A 900 kg outdoor switchgear section travels and is set down on two bearers, one across its front and one across its rear; design that bearer. Two parallel steel edges of the base stand on it, each 4.8 mm wide and 908 mm long, with their outer faces 76 mm apart, and they bring down half the weight. Two 12 mm lag screws come down on the bearer's centre line, 340 mm to each side of its middle, and reach 56 mm below its top face. Fork blades need 60 mm of height under the base. The bearer may be 940 mm long and 100 mm wide at most, lies on wet ground for weeks, and is needed 600 times a year.

This is a plain compression block that must hold a screw, so I saw it from pine. The section is 89 x 76 mm and the length 914 mm. The width leaves 6.5 mm outside each steel edge. The height clears the forks by 16 mm and leaves about 20 mm of wood under the screw points.

Half of 900 kg is 4.4 kN on 2 x 4.8 x 908 mm of steel edge. That is 0.5 MPa across the grain, which pine bears easily.

The only machining is two 8 mm pilot holes, drilled right through at 680 mm centres. They let the 12 mm screws cut their thread without splitting the timber.

The model, in CadQuery:

```python
"""Skid."""

import cadquery as cq

HALF = 457
SKID_W = 89
SKID_H = 76
ANCHOR_X = 340
LAG_PILOT = 8

result = (
    cq.Workplane("XY")
    .box(2 * HALF, SKID_W, SKID_H, centered=(True, True, False))
    .faces(">Z")
    .workplane(origin=(0, 0, SKID_H))
    .pushPoints([(-ANCHOR_X, 0), (ANCHOR_X, 0)])
    .hole(LAG_PILOT)
)
```
